Please design the cutting ring of a dicing saw that parts glass plates on tape. We need 20,000 a year.

Datum: the spindle axis. The ring centres on a 40 mm shoulder (H7 bore) and is clamped with 600 N between flat flanges, 50 mm outside. The guard admits 58 mm.

Plates are 0.5 to 0.7 mm thick. Cut through them and 0.1 mm into the tape, with the flanges 0.2 mm clear of the plate, until 0.8 mm of radius has worn away. Kerf: 0.14 mm at most; expect it to exceed the ring's thickness by up to 0.02 mm. Glass powder must be able to leave the cut throughout that life.

Speed is 30,000 rpm, at most 35,000, with 0.1 N m of cutting torque. Deionised water floods everything, and oil is forbidden. Our shop works in powder metal and has no electroforming bath.

Cut, clearance and wear add up to 0.8 + 0.2 + 0.8 = 1.8 mm outside the flanges. An outside diameter of 54 mm gives 2 mm; going to 58 mm would double that and let the rim bend eight times as far.

The ring is 0.1 mm thick, for a kerf of about 0.12 mm. Its square rim keeps the kerf straight-sided.

Sintered bronze with diamond throughout suits the shop and conducts, so lapped rings can be wire-cut in stacks. The bore is plain: clamp friction far exceeds 0.1 N m, and a keyway would unbalance the ring.

32 radial slots let water in and powder out. Their 5.3 mm pitch is under the 5.7 mm arc of the shallowest cut, so one always opens into it. They are 1 mm deep, to outlast the wear, and end 1 mm short of the flanges. Each is 0.5 mm wide with a full round root, which limits the stress at speed.

The part in CadQuery (millimetres):

```python
"""Blade."""

import cadquery as cq

OUTSIDE_D = 54
BORE_D = 40  # ring blade standard, on the blade flange of a 2-inch dicing spindle
THICKNESS = 0.1
SLOT_COUNT = 32  # they carry water into the kerf and debris out
SLOT_WIDTH = 0.5
SLOT_DEPTH = 1
SLOT_START = 3.5  # degrees from +x to the first slot

# The rim grinds with its whole width, so its section is square
blade = (
    cq.Workplane("XY")
    .circle(OUTSIDE_D / 2)
    .circle(BORE_D / 2)
    .extrude(THICKNESS)
)

# Round-rooted slots, centred on the rim
slots = (
    cq.Workplane("XY")
    .polarArray(OUTSIDE_D / 2, SLOT_START, 360, SLOT_COUNT)
    .slot2D(2 * SLOT_DEPTH, SLOT_WIDTH)
    .extrude(THICKNESS)
)

result = blade.cut(slots)
```
